The fixed half of a fold joint on a drone's rotor arm. Datum: the middle of the joint faces, x outward along the arm, y toward the side to which the arm folds, z along the hinge pin.

- Inward, it enters a bored seat of 36.04 mm in the frame. The seat's face is at x = −42, and its bore is 27 mm deep. One M4 screw enters along z at x = −56, from either side.
- Outward, it meets the moving half at x = 0. The hinge pin is 8 mm, 28 mm long, at y = 11. The moving half's ears fill 3.5 to 9 mm above and below the middle, and it turns 127.5°.
- A locking collar, M48 x 1.5 inside, covers x = −34 to 30 when shut. Its bore past the thread is 46.4 mm.
- Leads and an 8 mm hose pass through the middle.
- Load: 185 N of lift, 493 mm out.
- 33,600 a year; outdoors.

Shank, thread and joint face must share one axis, or the arm points wrong and the collar binds. I die-cast the hollow shape in A380, turn the shank, and then cut nose and thread true to it.

At the seat's face the moment is 185 × 535 = 99 N m. The shank is 36 mm outside and about 30 inside there, with a modulus of 2,310 mm³, so it bears 43 MPa. The bore leaves room for hose and leads.

The thread runs from x = −37 to −23, longer than the collar needs at its inner end. Beyond it the nose is 46.1 mm, so the collar slides over.

Two ears, 9.5 to 15 mm from the middle, straddle the moving half. The pin's hole is reamed 0.03 mm over size for a slip fit on retaining compound. The face beyond the pin is cut back at an angle so the arm can fold. Opposite M4 threads let one piece serve either way up.

CAD program (CadQuery, mm):

```python
"""Hinge socket."""

import math
import cadquery as cq

ARM_SWEEP = 52.5
JOINT = 42  # seat's face to joint faces
FOLD = 180 - ARM_SWEEP
PIN_OFFSET = 11
PIN_D = 8
PIN_PLAY = 0.03
KNUCKLE_R = 9
OUTER_EARS, INNER_EARS = (9.5, 15), (3.5, 9)
HINGE_BORE = 35.2
SHANK_D, SHANK_LENGTH, CABLE_BORE = 36, 26, 28
LOCK_D = 48
SOCKET_THREAD = (-37, -23)
NOSE_D, SOCKET_NOSE, SOCKET_BORE = 46.1, 22, 29.6  # both halves pass the thread's core
SOCKET_SCREW = 14  # inward of the seat's face
SCREW_D = 4


def tan(degrees):
    return math.tan(math.radians(degrees))


def sin(degrees):
    return math.sin(math.radians(degrees))


def cos(degrees):
    return math.cos(math.radians(degrees))


def slab(y0, y1, z0, z1, x0, x1, draft):
    """The outline at x0, carried to x1; it narrows by the draft."""
    width, height = abs(y1 - y0), abs(z1 - z0)
    narrowing = 2 * abs(x1 - x0) * tan(draft)
    return (
        cq.Workplane("YZ", origin=(x0, (y0 + y1) / 2, (z0 + z1) / 2))
        .rect(width, height)
        .workplane(offset=x1 - x0)
        .rect(width - narrowing, height - narrowing)
        .loft(ruled=True)
    )


def turned(profile):
    """(x, radius) points, revolved about the x axis."""
    return cq.Workplane("XY").polyline(profile).close().revolve(360, (0, 0, 0), (1, 0, 0))


def hinge_relief(way):
    """From the pin along the face that is cut back, so that the arm can fold."""
    return way * 40 * sin(FOLD / 2 + 0.5), 40 * cos(FOLD / 2 + 0.5)


def hinge_nose(way, length, ears, other_ears):
    """Half of the knuckle joint, to be cut from the joint faces back along way * x: a tube with two ears, relieved so that the arm can fold."""
    bore_r = HINGE_BORE / 2 + 0.6
    cuts = turned([
        (way * -12, 0),
        (way * -12, bore_r),
        (way * (length - 4), bore_r - (length + 8) * tan(1.5)),
        (way * (length - 4), CABLE_BORE / 2),
        (way * (length + 0.5), CABLE_BORE / 2),
        (way * (length + 0.5), 0),
    ])
    relief_x, relief_y = hinge_relief(way)
    cuts = cuts.union(
        cq.Workplane("XY")
        .polyline([(0, -30), (0, PIN_OFFSET), (relief_x, PIN_OFFSET + relief_y), (-way * 20, 40), (-way * 20, -30)])
        .close()
        .extrude(30, both=True)
    )
    cuts = cuts.union(slab(10, 30, -ears[0] - 1, ears[0] + 1, way * 14.5, -way, -1))
    for k in (1, -1):
        cuts = cuts.union(
            cq.Workplane("XY", origin=(0, PIN_OFFSET, k * (other_ears[0] - 0.3)))
            .circle(KNUCKLE_R + 0.5)
            .extrude(k * (other_ears[1] - other_ears[0] + 0.6))
        )

    knuckle = cq.Workplane("XY", origin=(0, PIN_OFFSET, 0)).circle(KNUCKLE_R).extrude(30, both=True)
    knuckle = knuckle.union(
        cq.Workplane("XY")
        .polyline([
            (0, PIN_OFFSET),
            (0, PIN_OFFSET - KNUCKLE_R),
            (way * 40, PIN_OFFSET - KNUCKLE_R - 1),
            (relief_x, PIN_OFFSET + relief_y),
        ])
        .close()
        .extrude(30, both=True)
    )
    for k in (1, -1):
        ear = slab(0, 30, k * (ears[0] + 0.15), k * (ears[1] - 0.15), -way * 10, way * 40, -1)
        cuts = cuts.cut(knuckle.intersect(ear))
    return cuts


def socket_profile():
    r, tip, nose, thread, (start, end) = SHANK_D / 2, -JOINT - SHANK_LENGTH, NOSE_D / 2, LOCK_D / 2, SOCKET_THREAD
    return [
        (tip, r - 1),
        (tip + 1, r),
        (-JOINT, r),
        (-JOINT, nose - 0.5),
        (0.5 - JOINT, nose),
        (start - 2, nose),
        (start, thread),
        (end, thread),
        (end + 1, nose),
        (KNUCKLE_R, nose),
    ]


tip = -JOINT - SHANK_LENGTH
socket = turned([(tip, 0), *socket_profile(), (KNUCKLE_R, 0)])
socket = socket.cut(hinge_nose(-1, SOCKET_NOSE, (OUTER_EARS[0], 30), INNER_EARS))

bore_start = 2 - SOCKET_NOSE
socket = socket.cut(turned([
    (bore_start, 0),
    (bore_start, SOCKET_BORE / 2),
    (bore_start + tip, SOCKET_BORE / 2 - tip * tan(0.8)),
    (bore_start + tip, 0),
]))

for k in (1, -1):
    socket = socket.cut(slab(PIN_OFFSET - KNUCKLE_R - 0.6, 30, k * OUTER_EARS[1], k * 30, -KNUCKLE_R, 12, -1))
    socket = socket.cut(slab(PIN_OFFSET - 5, 30, k * (OUTER_EARS[1] + 1.2), k * 30, 2 - SOCKET_NOSE, 0, -1))

# pin hole and screw holes
socket = socket.cut(
    cq.Workplane("XY", origin=(0, PIN_OFFSET, 0)).circle((PIN_D + PIN_PLAY) / 2).extrude(20, both=True)
)
socket = socket.cut(
    cq.Workplane("XY", origin=(-JOINT - SOCKET_SCREW, 0, 0)).circle(SCREW_D / 2).extrude(20, both=True)
)

result = socket
```
